A small quadcopter holds its height with an air-pressure sensor on the underside of its circuit board. Draughts and light upset the sensor, so a separate disc of open-cell foam, 10 mm across and 1.5 mm thick, covers it. This part carries that disc.

- Sensor: 2 x 2.5 mm, 0.95 mm high. Nothing may touch it.
- The nearest board edge is 5.05 mm from the sensor's centre.
- An insulated battery lies 3.77 mm below the board; part and disc together must stay clear of it.
- Air may reach the sensor only through the disc.
- It must hold through crashes, with no room for fasteners.
- 100,000 a year.

A ring of double-sided foam tape does the whole job: it spaces the disc, seals round the sensor and sticks to both board and disc. Its foam must be closed-cell: an open-cell tape would let air in through the ring's side.

The ring is 10 mm across, to match the disc and stay on the board. Its window is 4 mm. The sensor measures 3.2 mm corner to corner, so it stands free by 0.4 mm at the corners.

At 1.5 mm thick, the tape holds the disc 0.55 mm off the sensor's top. With the 1.5 mm disc the stack is 3 mm deep, which leaves about 0.8 mm above the battery.

Outline and window are cut from the roll on one steel-rule die.

CAD program (build123d, mm):

```python
"""Sensor tape. A ring of double-sided foam tape. The pressure sensor, 2 x 2.5 and 0.95 high, stands free in its window."""

from build123d import *

SENSOR_D = 10
SENSOR_WINDOW = 4
SENSOR_TAPE = 1.5

with BuildPart() as ring:
    with BuildSketch():
        Circle(SENSOR_D / 2)
        Circle(SENSOR_WINDOW / 2, mode=Mode.SUBTRACT)
    extrude(amount=SENSOR_TAPE)

result = ring.part
```
